- Keeps rain out of a drone's open motor, and lets the cooling air out. It turns with the rotor, up to 3,350 rpm; half of them turn each way.
- Datum: motor axis, z from the motor's mounting face.
- Rotor: flat face at z = 22, 87 mm across. Air comes up through windows between radius 18.5 and 38. Three M2 threads at radius 28. A central boss, 30 across, rises to z = 30.
- Propeller: hub 33 across, sits on the boss at z = 30. Nothing may lift it off that seat.
- Pod, standing still: its mouth has radius 45, with four notches, 8.6 wide, that reach radius 51.3; its top is at z = 25.
- Outdoors, in rain and sun.
- Four per aircraft, 240 a year.

A plain disc would keep the rain out but also hold the hot air in. I make the cover a small fan: a 1 mm roof on twelve vanes that throws the air out sideways over the pod. The vanes are straight and radial, so one piece serves both directions of rotation. Vanes under a roof suit powder printing, and black PA12 needs no paint.

The roof reaches radius 49 and overhangs the mouth by 4 mm; only the ends of the four notches lie outside it. It falls from z = 29.4 at the boss to 28.4 at the rim, so water runs outward. That leaves 0.6 mm under the propeller's hub, and 2.4 mm between rim and pod for the air.

The vanes end at radius 43.5, the rotor's edge. Three 6 mm posts take the M2 screws, whose heads are sunk.

At 3,350 rpm the rim moves at 17 m/s. With nylon's 1,000 kg/m³ the hoop stress is about 0.3 MPa, so 1 mm is ample.

The part in FreeCAD (millimetres):

```python
"""Rain cover."""

import math

import FreeCAD as App
import Part
from FreeCAD import Vector

CLEAR = {2: 2.4, 2.5: 2.9, 3: 3.4, 4: 4.5}  # clearance holes, by screw size
ROTOR_D = 87
COVER_WEB_Z = (19.5, 22)
COVER_BOSS_D = 30
SEAT_Z = 30
SPOKES = 6
RAIN_R, RAIN_TOP, RAIN_RIM, RAIN_T = 49, 29.4, 28.4, 1  # it overhangs the pod's mouth
RAIN_SCREW_R, RAIN_SEAT_Z, RAIN_POST_D = 28, 27, 6

inner, outer = COVER_BOSS_D / 2 + 0.2, RAIN_R
origin, axis = Vector(0, 0, 0), Vector(0, 0, 1)


def under(drop):
    top, rim = RAIN_TOP - drop, RAIN_RIM - drop
    # the arc leaves the inner edge level
    radius = ((outer - inner) ** 2 + (top - rim) ** 2) / (2 * (top - rim))
    half = math.asin((outer - inner) / radius) / 2
    middle = Vector(inner + radius * math.sin(half), 0, top - radius * (1 - math.cos(half)))
    start, end = Vector(inner, 0, top), Vector(outer, 0, rim)
    arc = Part.Arc(start, middle, end).toShape()
    sides = Part.makePolygon([end, Vector(outer, 0, COVER_WEB_Z[1]), Vector(inner, 0, COVER_WEB_Z[1]), start])
    section = Part.Face(Part.Wire([arc] + sides.Edges))
    return section.revolve(origin, axis, 360)


def polar(shape, count):
    return [shape.rotated(origin, axis, i * 360 / count) for i in range(count)]


# between its vanes it flings the air that has passed the stator out over the pod's top
hub = Part.makeCylinder(inner + RAIN_T, SEAT_Z)
vane = Part.makeBox(ROTOR_D, RAIN_T, SEAT_Z, Vector(0, -RAIN_T / 2, 0))
post = Part.makeCylinder(RAIN_POST_D / 2, SEAT_Z, Vector(RAIN_SCREW_R, 0, 0))
vanes = hub.multiFuse(polar(vane, 2 * SPOKES) + polar(post, 3))
# turned so that the cylinder's seam falls between two vanes
limit = Part.makeCylinder(ROTOR_D / 2, SEAT_Z).rotated(origin, axis, 90 / SPOKES)
vanes = vanes.common(limit).removeSplitter()

cover = under(0).cut(under(RAIN_T).cut(vanes))

hole = Part.makeCylinder(CLEAR[2] / 2, SEAT_Z, Vector(RAIN_SCREW_R, 0, 0))
counterbore = Part.makeCylinder(2.1, SEAT_Z - RAIN_SEAT_Z, Vector(RAIN_SCREW_R, 0, RAIN_SEAT_Z))
for screw in polar(hole.fuse(counterbore), 3):
    cover = cover.cut(screw)

result = cover.removeSplitter()
Part.show(result)
```
